A travelling carriage runs on four wheels. On each side, two parallel side plates hold a front and a rear wheel between them. Design that plate.

Datum: the axle line, midway between the wheels.
- Axles at 690 mm to each side, 35 mm in diameter. Each turns in a flange bearing 117 mm square, with four M12 screws on a 92 mm square. The bearing's flange is 16 mm thick and its screws are 30 mm long.
- Cross members 100 mm wide meet the inner plates at 225 mm to each side of the middle, from 75 mm below the axle line to 125 mm above.
- The rail's top is 100 mm below the axle line.
- An inductive switch with 20 mm range looks up from 85 mm below the axle line. The passing plate must trigger it without a break.
- End plates are welded across both ends.
- Load: 5 kN a wheel, shared by two plates.
- 48 a year.

The plate is a beam between two wheels, so I make it deep and plain: 1,590 x 200 x 12 mm in S235. Its height matches the cross members, which can then be welded along their full depth. The lower edge lies 25 mm above the rail and 10 mm above the switch, half its rated range. That edge is straight and unbroken, so it serves as the switch's target. But the range is rated on a steel plate 60 mm square, and a 12 mm edge shortens it: the switch's data must show more than 10 mm for such an edge.

Each plate takes 2.5 kN at a wheel, 465 mm from the cross member. That is 1.16 kNm on 80,000 mm³, or 15 MPa.

The thickness comes from the bearing screws. After the 16 mm flange, 14 mm of screw remains, which fills a 12 mm thread, one diameter deep. No nuts are needed in the narrow space beside the wheel.

Laser cutting places both 60 mm shaft openings and all eight screw holes in one setting, so the plates match. The holes are then tapped and the long edges broken. The M12 screws still have 2 mm of play in the bearings' 14 mm holes, so the axles are set parallel before the screws are tightened.

The part in CadQuery (millimetres):

```python
"""Cheek. x runs through the plate, y along it, z up; the origin is at mid-thickness on the lower edge, midway between the wheels and 75 below the axle line."""

import cadquery as cq

EDGE_BREAK = 0.5  # on cut edges that a hand meets


def pair(half, middle=0):
    return (middle - half, middle + half)


BEAM_Z = 2300
BEAM_H = 300
BEAM_TOP = BEAM_Z + BEAM_H
RAIL_H = 25
RAIL_TOP = BEAM_TOP + RAIL_H
WHEEL_D = 200
WHEEL_Y = 690
AXLE_Z = RAIL_TOP + WHEEL_D / 2
SIDE_L = 1590
SIDE_Z = 2650
SIDE_TOP = 2850
CHEEK_T = 12
SHAFT_HOLE = 60
WHEEL_BEARING = (35, 117, 92, 44, 14)


def bearing_holes(bearing, y):
    return [(u, v) for u in pair(bearing[2] / 2, y) for v in pair(bearing[2] / 2)]


cheek = (
    cq.Workplane("XY")
    .box(CHEEK_T, SIDE_L, SIDE_TOP - SIDE_Z, centered=(True, True, False))
    .edges("|Y")
    .chamfer(EDGE_BREAK)
    .copyWorkplane(cq.Workplane("YZ", origin=(CHEEK_T / 2, 0, AXLE_Z - SIDE_Z)))
    .pushPoints([(y, 0) for y in pair(WHEEL_Y)])
    .hole(SHAFT_HOLE)
    .pushPoints([point for y in pair(WHEEL_Y) for point in bearing_holes(WHEEL_BEARING, y)])
    .hole(12)
)

result = cheek
```
